A crop-straddling carrier has a frame of two uprights over each of its two tracks. This part ties the two ends of such a frame together, fore and aft, at two levels.
- At the lower level it meets two vertical posts, at the upper level two horizontal sleeves. All are 50 mm square, 930 mm apart between centres, with flat faces toward each other. Each face has an open 13 mm hole at the middle of the joint, and rain and hose water get inside these members.
- It lies on the centre line of those members.
- When one track is blocked and the other pulls, each upright takes 640 N fore and aft, up to 495 mm from the joint: about 320 N·m at an end.
- The height and width settings slide in its neighbours, not here.
- Outdoors, wet, hosed down.
- 400 a year.

The gap between the faces is 930 − 50 = 880 mm, and that is the length. One length serves both levels.

I saw it from 50 mm square S235 tube. With the same outside size as its neighbours its sides lie flush with theirs, and a square cut is all the preparation that the weld needs. Square tube also resists bending in both planes, which a flat bar of the same weight would not.

Nothing slides inside, so the wall can be 2 mm. The section modulus is about 5,600 mm³, so 320 N·m gives 57 MPa, a quarter of the yield stress. A thicker wall would only add weight high on the machine. The ends are welded to the neighbours, and powder coating covers the outside.

Water comes in through the neighbours' holes, whose lower edges are 16.5 mm above the rail's inner floor, and in a closed rail it would stay there up to that depth on bare steel. So one wall has an 8 mm drain hole in its middle, 50 mm from each end, and the rail is welded in with that wall down. Even three times the 57 MPa at a hole's edge, 171 MPa, is below the yield stress of 235 MPa.

CAD program (FreeCAD, mm):

```python
"""Rail."""

import FreeCAD as App
import Part
from FreeCAD import Vector

POST_X = 465
TUBE = 50
TUBE_R = 5
RAIL_WALL = 2
RAIL_L = 2 * POST_X - TUBE
DRAIN, DRAIN_EDGE = 8, 50  # near each end of the rail


def rounded_bar(size, radius, length):
    """Square bar along z from 0, its long edges rounded."""
    bar = Part.makeBox(size, size, length, Vector(-size / 2, -size / 2, 0))
    return bar.makeFillet(radius, [e for e in bar.Edges if e.BoundBox.ZLength > length / 2])


def square_tube(size, radius, wall, length):
    """Along z from 0."""
    outer = rounded_bar(size, radius, length)
    inner = rounded_bar(size - 2 * wall, radius - wall, length)
    return outer.cut(inner)


def make_rail():
    """Welded in with its drain holes down."""
    rail = square_tube(TUBE, TUBE_R, RAIL_WALL, RAIL_L)
    for z in (DRAIN_EDGE, RAIL_L - DRAIN_EDGE):
        # through one wall only
        rail = rail.cut(Part.makeCylinder(DRAIN / 2, TUBE / 2, Vector(0, -TUBE / 2, z), Vector(0, 1, 0)))
    return rail


result = make_rail()
Part.show(result)
```
